On the shaft of a servo's small brushed motor sits the first pinion of the gear train.

- Shaft: 1.5 mm, knurled. The pinion must hold on it for life, through reversals and stalls, without glue.
- It meshes with a moulded 50-tooth wheel: module 0.3, 20°, shift −0.4, teeth thinned 0.015, 9 mm away, 1 mm wide, starting 0.9 mm above the pinion's lower face and floating up to 0.3 mm higher. Ratio 5:1.
- The wheel is slid in sideways between the pinion's upper end and the roof above it, then dropped into mesh, by hand.
- With the motor, it passes through a 5 mm hole. A fixed roof lies 3.7 mm above its lower face.
- 6 mN m stalled; up to 21,000 rpm.
- 100,000 a year.

Five to one on 50 teeth means 10 teeth, and a module of 0.3 makes the pinion only 3.8 mm across. Between bore and tooth roots 0.5 mm is left. A plastic ring that thin would creep and lose its grip on the shaft, so the pinion is brass. C360 cuts freely: the blank is drilled and turned from bar, then hobbed on its bore, which keeps the teeth concentric.

The bore is 1.45 mm, so the 1.5 mm knurl bites in; a small chamfer starts the press. Ten teeth would be undercut at 20°, so the profile is shifted by +0.4 to match the wheel. A length of 2.5 mm covers the wheel wherever it floats, and leaves 1.2 mm under the roof for the 1 mm wheel to slide in; the pinion can't be much longer. The upper ends of the teeth have a 0.3 mm chamfer, which lets the wheel find its way in.

CAD program (FreeCAD, mm):

```python
"""Motor pinion."""

import math
import FreeCAD as App
import Part
from FreeCAD import Vector

STAGE_1 = (0.3, 10, 50, (20, 0.4, 0.92, 0.03, 0.015))  # root stress 19 MPa in the brass pinion and 27 in the wheel, stalled at 6 V
PINION_L = 2.5
PINION_BORE = 1.45
PINION_CHAMFER = 0.15
PINION_LEAD_IN = 0.3
PINION_D = STAGE_1[0] * (STAGE_1[1] + 2 * sum(STAGE_1[3][1:3]))


def polar(r, angle):
    return Vector(r * math.cos(angle), r * math.sin(angle), 0)


def teeth(stage, wheel):
    """Involute outline of a stage's wheel or pinion, with round roots and a tooth on +x."""
    module, count = stage[0], stage[2 if wheel else 1]
    pressure_angle, pinion_shift, pinion_addendum, off_pinion, off_wheel = stage[3]
    shift, thinning, addendum = (-pinion_shift, off_wheel, 1) if wheel else (pinion_shift, off_pinion, pinion_addendum)
    alpha, pitch_r, step = math.radians(pressure_angle), module * count / 2, 2 * math.pi / count
    base_r, tip_r, root_r = pitch_r * math.cos(alpha), pitch_r + module * (addendum + shift), pitch_r - module * (1.25 - shift)
    foot_r = max(base_r, root_r + 0.3 * module)

    def flank(r, side, turned=0):
        lean = math.acos(base_r / r)
        half = (math.pi / 2 + 2 * shift * math.tan(alpha) - thinning / module) / count + math.tan(alpha) - alpha - math.tan(lean) + lean
        return polar(r, turned + side * half)

    radii = (foot_r, (foot_r + tip_r) / 2, tip_r)
    outline = []
    for k in range(count):
        turned = k * step
        outline += [
            Part.Arc(*(flank(r, -1, turned) for r in radii)).toShape(),
            Part.LineSegment(flank(tip_r, -1, turned), flank(tip_r, 1, turned)).toShape(),
            Part.Arc(*(flank(r, 1, turned) for r in reversed(radii))).toShape(),
            Part.Arc(flank(foot_r, 1, turned), polar(root_r, turned + step / 2), flank(foot_r, -1, turned + step)).toShape(),
        ]
    return Part.Face(Part.Wire(outline))


# Brass, pressed on the motor's knurled shaft; the teeth are chamfered where the 50-tooth wheel drops into them
pinion = teeth(STAGE_1, wheel=False).extrude(Vector(0, 0, PINION_L))
pinion = pinion.common(Part.makeCone(PINION_D / 2 - PINION_LEAD_IN + PINION_L, PINION_D / 2 - PINION_LEAD_IN, PINION_L))
pinion = pinion.cut(Part.makeCylinder(PINION_BORE / 2, PINION_L))
pinion = pinion.cut(Part.makeCone(PINION_BORE / 2 + PINION_CHAMFER, PINION_BORE / 2, PINION_CHAMFER))

result = pinion
Part.show(result)
```
